This cover closes the back of a robot's cabinet and carries its service fittings. Heights are from its lower edge, widths from its middle.
- Outside 620 mm wide and 548.5 mm high, with upright corners of 30 mm radius to match the deck. The side hatches begin 90.5 mm ahead of the rear face.
- Two frame rails, 40 mm high, lie behind it at 21.5 and 528.5 mm, with M4 threads at 0 and ±220 mm. Welding may move them by 0.5 mm.
- Fittings: a main switch with a 58 mm boss and four M4 screws on a 56 mm square; a charging socket and a selector, 22 mm; a push button, 16 mm; a fan and an air inlet, each 120 mm square with screws on 105 mm, and each under an EMC guard grille with wire mesh, which also keeps fingers off the blades.
- The fan moves 135 m³/h; up to 450 W of heat must leave.
- It comes off for service. 20 a year.

One sheet of 1.5 mm DC01, laser cut and bent round both corners, needs no corner seam, and its 89.5 mm legs stiffen it. They stop 1 mm short of the hatches.

Air should cross the cabinet, so the inlet is low on the left (−100, 130 mm) and the fan high on the right (100, 410 mm), seen from behind. Both openings are 115.6 mm across and clear the rails. At free flow 450 W warms the air by about 10 K. The guard grilles slow the air; at half the flow it would be 20 K.

The main switch has a 59 mm hole at the upper left, with the socket, selector and button in a row below it: two holes of 22.3 mm and one of 16.2.

Six 5.5 mm holes take the M4 screws to the rails. They leave 0.75 mm round each screw, which covers the welding error.

The part in CadQuery (millimetres):

```python
"""Cabinet rear. z = 0 is the floor, 450 below the panel's lower edge; its outside faces -Y, at y = -500, and x runs to the right as seen from behind."""

import cadquery as cq

WIDTH, LENGTH, CORNER = 620, 1000, 30
SKIN, SEAM = 1.5, 1  # sheet of all panels; gap between two panels
CABINET_LOW = 450
DECK = 1000
HATCH_Y = 410
TUBE = 40
LOW_RAIL_Z = CABINET_LOW + SKIN + TUBE / 2
TOP_RAIL_Z = DECK - SKIN - TUBE / 2
PANEL_HOLE = 5.5
REAR_SCREW_X = (-220, 0, 220)
SWITCH_AT, SWITCH_HOLE, SWITCH_SCREWS, CHARGE_AT = (-170, 880), 59, 56, (-170, 770)  # on the rear panel, seen from behind
RELEASE_SWITCH_AT, RELEASE_BUTTON_AT = (-90, 770), (-30, 770)  # likewise
FAN_AT = (100, 860)
INLET_AT = (-100, 580)
FAN_HOLE = 115.6
FAN_SCREWS = 105
STOP_HOLE = 22.3
BUTTON_HOLE = 16.2
CLEAR = {3: 3.4, 4: 4.5, 5: 5.5, 6: 6.6, 8: 9, 10: 11}


def four(x, y):
    return [(sx * x, sy * y) for sx in (-1, 1) for sy in (-1, 1)]


def rounded_block(inset):
    """A block with its two rear corners rounded, inset from the outside of the panel."""
    return (
        cq.Workplane("XY", origin=(0, -LENGTH / 2 + inset, CABINET_LOW))
        .box(
            WIDTH - 2 * inset,
            LENGTH / 2 - HATCH_Y - SEAM / 2,
            DECK - SKIN - CABINET_LOW,
            centered=(True, False, False),
        )
        .edges("|Z and <Y")
        .fillet(CORNER - inset)
    )


def make_cabinet_end():
    return rounded_block(0).cut(rounded_block(SKIN))


def square_of(at, pitch):
    return [(at[0] + x, at[1] + y) for x, y in four(pitch / 2, pitch / 2)]


def rear_screws():
    return [(x, z) for x in REAR_SCREW_X for z in (LOW_RAIL_Z, TOP_RAIL_Z)]


# the outside of the panel, its z pointing outward
outside = cq.Workplane("XZ", origin=(0, -LENGTH / 2, 0))

panel = make_cabinet_end().copyWorkplane(outside)
for at, d in ((SWITCH_AT, SWITCH_HOLE), (CHARGE_AT, STOP_HOLE), (RELEASE_SWITCH_AT, STOP_HOLE), (RELEASE_BUTTON_AT, BUTTON_HOLE), (FAN_AT, FAN_HOLE), (INLET_AT, FAN_HOLE)):
    panel = panel.pushPoints([at]).hole(d, SKIN)

result = (
    panel
    .pushPoints(square_of(SWITCH_AT, SWITCH_SCREWS) + square_of(FAN_AT, FAN_SCREWS) + square_of(INLET_AT, FAN_SCREWS))
    .hole(CLEAR[4], SKIN)
    .pushPoints(rear_screws())
    .hole(PANEL_HOLE, SKIN)
)
```
